A robot's leg hangs on a free elbow: a 5 mm pin, 20 mm long, through an 8 mm thick lug, with half of the fork round that lug formed by the arm and the other half by this removable cheek. Measured from the pin's axis and the lug's face, the cheek's inner face stands off by 1.1 mm, takes 4.9 mm of the pin and must keep it from sliding out, and bears on the arm's flat face from 7.5 mm below the axis, where M3 threads wait at 11.1 and 18.6 mm. The round body passes 7 mm from the pin's axis; the pin loads the cheek with up to 370 N along the arm, in dirty water, and ten cheeks are needed a year.

Since the cheek has to shut the pin in, its hole is blind. It is reamed 5.4 mm deep for 4.9 mm of pin, and with the drill's point that leaves about 1.5 mm of the 8.9 mm thickness. The bearing pressure is only 370 / (5 × 4.9) = 15 MPa, so milled 6061-T6 serves.

The head has a radius of 6 mm, which clears the passing body by 1 mm. From there the cheek tapers to 8 mm at its foot, 23.4 mm below the pin. That is still wide enough for the countersinks of two M3 screws, with about 1 mm of edge beside the lower one. Their heads lie flush, so nothing stands out in front of the arm. The load runs across the screws: 370 N on two M3 sections of 5 mm² is 37 MPa.

Outline and pin hole are cut in one setting from the inner face; the countersinks follow from the front.

The model, in CadQuery:

```python
"""Front cheek. The pin lies along Y, which runs toward the lug, and Z runs up from its axis; y = 0 is the cheek's inner face, so the lug's face is at y = 1.1."""

import math
import cadquery as cq

CLEAR = {2.5: 2.9, 3: 3.4, 4: 4.5, 5: 5.5}
LEAD_IN = 0.3
SLIP = 0.02
RING_T = 8
FLOAT = 0.05
BUSHES = {"tip": (4, 5.5, 4, 9.5, 0.75), "hub": (10, 12, 7, 18, 1), "elbow": (5, 7, 4, 10, 1),
          "inner": (6, 7, 6, 11, 0.5), "outer": (7, 8, 6, 11.5, 0.5)}  # bore, outside, length, flange, its thickness
FORK_SEAT = BUSHES["elbow"][4] + 2 * FLOAT
ARM_R = 6
WAIST_W = 8
WAIST_L = 23.4
CHEEK_SCREWS = (11.1, 18.6)
PRONG = 8.9
ELBOW_PIN = (5, 20)
ELBOW_PIN_GRIP = (ELBOW_PIN[1] - RING_T) / 2 - FORK_SEAT


def polar(radius, angle, centre=(0, 0)):
    return centre[0] + radius * math.cos(math.radians(angle)), centre[1] + radius * math.sin(math.radians(angle))


def heading(a, b):
    return math.degrees(math.atan2(b[1] - a[1], b[0] - a[0]))


def cheek_outline():
    """The outline drawn taut round the eye and the two rounded corners at the foot."""
    r = 0.5
    corner = (WAIST_W / 2 - r, r - WAIST_L)
    normal = heading((0, 0), corner) + math.degrees(math.acos((ARM_R - r) / math.hypot(*corner)))
    x0, z0 = polar(ARM_R, normal)
    x1, z1 = polar(r, normal, corner)
    return (
        cq.Workplane("XZ")
        .moveTo(x0, z0)
        .threePointArc((0, ARM_R), (-x0, z0))
        .lineTo(-x1, z1)
        .tangentArcPoint((-corner[0], -WAIST_L), relative=False)
        .lineTo(corner[0], -WAIST_L)
        .tangentArcPoint((x1, z1), relative=False)
        .close()
    )


def reamed(d, depth):
    """A reamed hole that goes in from y = 0 toward -Y, with a lead-in and a drill's point."""
    drill = round(d, 1) - 0.2
    end = depth + 0.6
    return (
        cq.Workplane("XY")
        .polyline([
            (0, 0),
            (d / 2 + LEAD_IN, 0),
            (d / 2, -LEAD_IN),
            (d / 2, -depth),
            (drill / 2, -depth),
            (drill / 2, -end),
            (0, -end - 0.3 * drill),
        ])
        .close()
        .revolve(360, (0, 0, 0), (0, 1, 0))
    )


cheek = cheek_outline().extrude(PRONG)
cheek = cheek.cut(reamed(ELBOW_PIN[0] + SLIP, ELBOW_PIN_GRIP + 0.5))
cheek = (
    cheek.copyWorkplane(cq.Workplane("XZ", origin=(0, -PRONG, 0)))
    .pushPoints([(0, -z) for z in CHEEK_SCREWS])
    .cskHole(CLEAR[3], CLEAR[3] + 2 * 1.7, 90)
)

result = cheek
```
